A coaxial helicopter needs two identical gears, one for each rotor, stacked on a common axis. Each meshes with a brass pinion of 12 teeth, module 0.5, 20 degrees, profile shift +0.3 and 4 mm face width, at 28 mm centres. The reduction is 8.33 to 1.

Each gear is carried by an aluminium hub with a spigot 8.08 mm across and 3 mm long, and a 9.4 mm shoulder. One hub enters from above and the other from below, so both faces must offer a seat. The gears' lower faces are 4.5 mm apart and they turn in opposite directions. The upper gear's pinion passes the lower gear on a plain neck, 4.2 mm across, also 28 mm from the axis.

Peak torque is 0.11 N m at the gear, and speed reaches 3,000 rpm. There is no lubrication. Mass matters, since this is an aircraft. We need 200 a year.

The ratio asks for 100 teeth, and the pinion's +0.3 shift asks for -0.3 here to keep 28 mm centres. The tip diameter is then 50.7 mm, which clears the passing neck by 0.55 mm.

Acetal is light and runs dry on brass. I turn the blank, drill its holes and hob the teeth, since 200 a year don't justify a precise gear mould. Peak tooth force is 110 / 25 = 4.4 N. On a 3 mm face that bends the tooth at roughly 7 MPa, well within acetal's strength. A 3 mm gear also leaves 1.5 mm between the pair.

The 8 mm bore presses onto the spigot with 0.08 mm interference. Full thickness remains out to radius 7 mm, so the shoulder can seat on either face. From there to radius 23 the web is thinned to 2 mm, with ten 9 mm and ten 4.5 mm holes in staggered rings. This brings a solid disc of about 8 g down to under 4 g.

The model, in build123d:

```python
"""Main gear."""

from math import acos, cos, degrees, pi, radians, sin, tan
from build123d import *

MODULE = 0.5
PRESSURE_ANGLE = 20
GEAR_TEETH = 100
SHIFT = 0.3
BACKLASH = 0.05
GEAR_W = 3
GEAR_BORE = 8
GEAR_HOLES = [(17.5, 9, 10, 0), (9.5, 4.5, 10, 18)]  # radius, diameter, count, first angle
GEAR_RECESS = (7, 23, 1)  # thins the web between hub and rim: inner and outer radius, depth


def polar(r, angle, z=0):
    return Vector(r * cos(radians(angle)), r * sin(radians(angle)), z)


def tooth_outline(teeth, shift):
    """Involute teeth, the first on +x."""
    pitch_r, alpha = MODULE * teeth / 2, radians(PRESSURE_ANGLE)
    base_r, tip_r, root_r = pitch_r * cos(alpha), pitch_r + MODULE * (1 + shift), pitch_r - MODULE * (1.25 - shift)
    involute = lambda a: tan(a) - a
    thick = MODULE * (pi / 2 + 2 * shift * tan(alpha)) - BACKLASH
    half = lambda r: degrees(thick / (2 * pitch_r) + involute(alpha) - involute(acos(min(base_r / r, 1))))
    radii = (root_r, (root_r + tip_r) / 2, tip_r)
    edges = []
    for k in range(teeth):
        at, step = 360 * k / teeth, 360 / teeth
        rise, fall = [polar(r, at - half(r)) for r in radii], [polar(r, at + half(r)) for r in radii[::-1]]
        edges += [Edge.make_three_point_arc(*rise), Edge.make_line(rise[-1], fall[0]), Edge.make_three_point_arc(*fall),
                  Edge.make_line(fall[-1], polar(root_r, at + step - half(root_r)))]
    return Face(Wire(edges))


with BuildPart() as gear:
    with BuildSketch():
        add(tooth_outline(GEAR_TEETH, -SHIFT))
        Circle(GEAR_BORE / 2, mode=Mode.SUBTRACT)
        for r, d, count, first in GEAR_HOLES:
            with PolarLocations(r, count, first):
                Circle(d / 2, mode=Mode.SUBTRACT)
    extrude(amount=GEAR_W)
    with BuildSketch(Plane.XY.offset(GEAR_W)):
        Circle(GEAR_RECESS[1])
        Circle(GEAR_RECESS[0], mode=Mode.SUBTRACT)
    extrude(amount=-GEAR_RECESS[2], mode=Mode.SUBTRACT)

result = gear.part
```
